- Job: give the hook of a door latch something to pull on, so that an instrument cabinet's front door shuts onto its foam seal.
- Datum: the point on the frame's face straight behind the latch's pivot.
- The hook is 14.6 mm wide and centred on the datum. It pulls outward on a face 30 mm in front of the frame. That face must reach 1 mm above the pivot, so that the hook bears right under it.
- The latch's housing begins 40 mm in front of the frame.
- Behind the latch the frame is open. Its nearest metal is a flat stile of 2 mm steel, from 69 to 100 mm outboard. The door's end wall is 100.5 mm outboard.
- Load: allow 200 N outward on one hook, for a pull on the shut door.
- One latch at each side of the door, so 80 keepers a year. Indoors, dry.

The hook lies 69 mm inboard of the nearest steel, so the keeper is a cantilever. I cut it from 6 mm S235 plate and stand it on edge, which puts its depth in line with the pull. A laser cuts the whole shape, and a 29 mm foot is welded to the stile.

The nose is 20 mm wide for a 14.6 mm hook. It is 8 mm deep, from 30 to 38 mm off the frame, and so stays 2 mm clear of the latch's housing.

From the nose the arm deepens to 23 mm at the stile, as the moment grows. At 200 N the stress peaks about 20 mm from the hook's middle, where the arm is 10.5 mm deep: 200 · 20/(6 · 10.5²/6) = 36 MPa. At the stile it is 200 · 69/(6 · 23²/6) = 26 MPa.

The stile alone does not hold that pull. Its outer edge is welded to the cabinet's 2 mm side wall, 100 mm from the hook's middle, and has to take 200 · 100 = 20 000 N mm there. Even spread over 70 mm of its height, that is 20 000/(70 · 2²/6) = 430 MPa, and the sheet, DC01, yields below 280 MPa. So I ask the frame's designer for a 30 x 5 mm flat of S235 behind each stile, welded on edge along the opening, over the frame's full height of 350 mm. The flat lies 28.5 mm from the side wall, so it takes 200 · 100/28.5 = 700 N, at no more than 700 · 350/4/(5 · 30²/6) = 82 MPa. The keeper's foot starts at the opening's edge, so it crosses the flat and pulls straight on it. The flat is part of the frame, so the model below has only the keeper.

The plate is flat and the same on both faces, so one shape turned round serves the left and the right latch.

The part in build123d (millimetres):

```python
"""Latch keeper. Stands on edge on the frame's stile and reaches into the latch's hook. The origin is on the frame's face, at the middle of
the plate's thickness, 2 mm below the brief's datum; x runs outboard and z out of the frame"""

from build123d import *

FRONT_WINDOW_W = 720
DOOR_N = 54
LATCH_X = 291
LATCH_GRIP = 24
KEEPER_T, KEEPER_NOSE, KEEPER_FOOT = 6, (20, 8), 29  # nose: wide, high


def profile(points, plane=Plane.XY):
    """The face inside the points (u, v); a third number rounds that corner."""
    face = Face(Wire.make_polygon([p[:2] for p in points]))
    for u, v, r in (p for p in points if len(p) > 2 and p[2]):
        face = face.fillet_2d(r, [face.vertices().sort_by_distance((u, v, 0))[0]])
    return face.moved(plane.location)


def slab(points, z0, z1, plane=Plane.XY, mode=Mode.ADD):
    extrude(profile(points, plane.offset(z0)), z1 - z0, dir=plane.z_dir, mode=mode)


(wide, high), stile, n = KEEPER_NOSE, FRONT_WINDOW_W / 2 - LATCH_X, DOOR_N - LATCH_GRIP
with BuildPart() as keeper:
    slab([(-wide / 2, n, 2), (wide / 2, n, 4), (stile, n / 2, 6), (stile, 0), (stile + KEEPER_FOOT, 0), (stile + KEEPER_FOOT, n + high, 20),
          (-wide / 2, n + high, 2)], -KEEPER_T / 2, KEEPER_T / 2, Plane.XZ)

result = keeper.part
```
